- Carries the rotor and propeller of a small motor at up to 54,000 rpm.
- All heights from the motor's mounting face.
- Bushings: 1.02 mm bore, at 0 to 1.5 and 4.1 to 5.6; outer flange faces at -0.25 and 5.85.
- Thrust washers: 0.25 mm thick, 1.05 x 2.2 mm, one outside each flange. The lower is kept by a DIN 6799 size 0.8 clip, 0.2 mm thick. End play 0.2 mm.
- Rotor cap: 1.00 mm hole (H9) from 6.5 to 8.2. It must sit at exactly 6.5 and not slip.
- Propeller: 0.99 mm bore, hub from 8.2 to 13.1, pushed on by hand tool.
- Floor: at -2.1.
- Loads: 1.4 mN m, 0.29 N upward, crash knocks on the propeller.
- 240,000 a year.

The upper washer ends at 6.1 and the cap starts at 6.5, so the shaft needs a 0.4 mm collar that bears on one and stops the other. Turning a 1.6 mm collar from bar would waste 61 % of the section elsewhere. Heading it gathers only 1.0 mm of 1 mm wire, an easy upset.

Stainless 420 hardens, which the journals need in plain bushings. Both ends are ground to 1.0 mm h5 after hardening.

Above the collar a rolled knurl, 1.08 mm across and 1.2 mm long, bites into the cap with at least 0.025 mm of interference. The clip groove is 0.8 mm in diameter and 0.25 mm wide, with its lower edge at -0.9; that gives the end play.

The shaft runs from -1.4, clear of the floor, to 12.7, so the propeller grips it over about 4 mm, less than the 4.5 mm inside the hub because of the lead-ins. Torque stress there is 16 x 1.4 / (3.14 x 1³) = 7 MPa. Chamfered ends help assembly.

The part in FreeCAD (millimetres):

```python
"""Motor shaft."""

import FreeCAD as App
import Part
from FreeCAD import Vector

SHAFT_D, SHAFT_BOTTOM, SHAFT_TOP = 1, -1.4, 12.7
SHAFT_COLLAR_D, SHAFT_COLLAR_T, KNURL_D, KNURL_LENGTH = 1.6, 0.4, 1.08, 1.2  # the cap is pressed over the knurl onto the collar
TUBE_TOP = 5.6
BUSH_FLANGE_T = 0.25
WASHER_T = 0.25
END_PLAY = 0.2
CLIP_T = 0.2
GROOVE_D = 0.8
GROOVE_WIDTH = 0.25
CLIP_Z = -BUSH_FLANGE_T - END_PLAY - WASHER_T - CLIP_T
SHAFT_COLLAR_Z = TUBE_TOP + BUSH_FLANGE_T + WASHER_T


shaft = Part.makeCylinder(SHAFT_D / 2, SHAFT_TOP - SHAFT_BOTTOM, Vector(0, 0, SHAFT_BOTTOM))
shaft = shaft.makeChamfer(0.12, [e for e in shaft.Edges if isinstance(e.Curve, Part.Circle)])

collar = Part.makeCylinder(SHAFT_COLLAR_D / 2, SHAFT_COLLAR_T, Vector(0, 0, SHAFT_COLLAR_Z))
knurl = Part.makeCylinder(KNURL_D / 2, SHAFT_COLLAR_T + KNURL_LENGTH, Vector(0, 0, SHAFT_COLLAR_Z))
shaft = shaft.fuse(collar).fuse(knurl).removeSplitter()

groove = Part.makeCylinder(SHAFT_D, GROOVE_WIDTH, Vector(0, 0, CLIP_Z))
groove = groove.cut(Part.makeCylinder(GROOVE_D / 2, GROOVE_WIDTH, Vector(0, 0, CLIP_Z)))
shaft = shaft.cut(groove)

result = shaft
Part.show(result)
```
